Two distance sensors at the tail of an indoor delivery robot need a mount that aims them. It shares two M6 bolts that already hold a castor under a flat shelf.

Datum: the inner bolt, at the shelf's top face. x points out of the tail, y away from the robot's centre plane, z up.

- Second bolt at y 51.5. The shelf ends at x 21.
- Sensors: M18 barrel, 21 mm head, 22 g. The lock nut is 24 mm across flats and 4 mm thick.
- Inner sensor: head seats at (76.3, −20.3, 23.2), aimed 12° toward the centre plane.
- Outer sensor: head seats at (55.3, 23.8, 23.2), aimed straight along x.
- Each 21 mm head looks through a 30 mm window, so it may stray 4.5 mm at most.
- Castor load goes straight into the shelf, not the mount. Knocks and vibration only.
- 200 a year.

The load is two 22 g sensors, so aim decides the shape, not strength. One piece of 1.9 mm aluminium 5052, laser cut and bent, fixes both directions in the flat pattern; nothing is adjusted at assembly.

The flat lies on the shelf under both bolt heads, with 6.6 mm holes, and runs out past the shelf's edge to two upright tabs. Each tab has its own bend line: one square to x, one turned by 12°. The outer face of each tab is the seat for the sensor's head.

Tabs are 30 mm wide, which backs the whole 24 mm nut, and 38 mm high. The 18.4 mm holes sit 23.2 mm above the shelf. The nut's corners reach 13.9 mm from the centre, so they clear the bend by more than 5 mm. The holes leave 0.2 mm a side round the barrel, small against the 4.5 mm that the windows allow.

The part in CadQuery (millimetres):

```python
"""Left sonar bracket.

The axes run as in the brief, but the origin lies on the floor midway between the robot's drive wheels:
the inner bolt, at the shelf's top face, is at (230.75, 126.25, 104.76).
"""

import math
import cadquery as cq

SHEET, HEAVY = 1.9, 4.76  # sheet gauges
BEND_R = 2  # inside radius on the brake
CLEAR = {6: 6.6}  # ISO 273 medium
SONAR_Z = 128
SONAR_D = 18
SONAR_TAB = 30
SONAR_AT = ((307, 106, 12), (286, 150, 0))  # x and y of the tab, toe-in: the inner beams meet 0.46 m behind the robot
CASTOR_AT = (200, 152)
CASTOR_H = 100
CASTOR_HOLES = (61.5, 51.5)


def sin(degrees):
    return math.sin(math.radians(degrees))


def cos(degrees):
    return math.cos(math.radians(degrees))


def flange(x, y, toe, leg):
    """A square bend and its leg on a flat's edge, which lies on the outside of the bend."""
    reach = BEND_R + SHEET
    plane = cq.Plane((x, y, SHELF_TOP), (cos(toe), -sin(toe), 0), (-sin(toe), -cos(toe), 0))
    return (
        cq.Workplane(plane)
        .moveTo(-reach - 0.5, 0)
        .lineTo(-reach, 0)
        .tangentArcPoint((0, reach), relative=False)
        .lineTo(0, leg)
        .lineTo(-SHEET, leg)
        .lineTo(-SHEET, reach)
        .tangentArcPoint((-reach, SHEET), relative=False)
        .lineTo(-reach - 0.5, SHEET)
        .close()
        .extrude(SONAR_TAB / 2, both=True)
    )


SHELF_TOP = CASTOR_H + HEAVY

# The bracket lies under two of the castor's bolts
bolt_x = CASTOR_AT[0] + CASTOR_HOLES[0] / 2
bolts = [(bolt_x, CASTOR_AT[1] + side * CASTOR_HOLES[1] / 2) for side in (-1, 1)]

edge = -BEND_R - SHEET
corners = [
    (bolt_x - 10, bolts[0][1] - 10),
    (bolt_x - 10, bolts[1][1] + 10),
    (bolt_x + 10, bolts[1][1] + 10),
]
for x, y, toe in reversed(SONAR_AT):
    frame = cq.Plane((x, y, SHELF_TOP), (cos(toe), -sin(toe), 0), (0, 0, 1))
    for side, back in ((1, 4), (1, 0), (-1, 0), (-1, 4)):
        p = frame.toWorldCoords((edge - back, side * SONAR_TAB / 2))
        corners.append((p.x, p.y))

bracket = (
    cq.Workplane("XY", origin=(0, 0, SHELF_TOP))
    .polyline(corners)
    .close()
    .pushPoints(bolts)
    .circle(CLEAR[6] / 2)
    .extrude(SHEET)
)

for x, y, toe in SONAR_AT:
    bracket = bracket.union(flange(x, y, toe, SONAR_Z + 15 - SHELF_TOP))

# The outer sonar looks straight out of the tail, the inner one toes in
for x, y, toe in SONAR_AT:
    seat = cq.Plane((x, y, SONAR_Z), (0, 0, 1), (cos(toe), -sin(toe), 0))
    bracket = bracket.cut(cq.Workplane(seat).circle(SONAR_D / 2 + 0.2).extrude(-4))

result = bracket
```
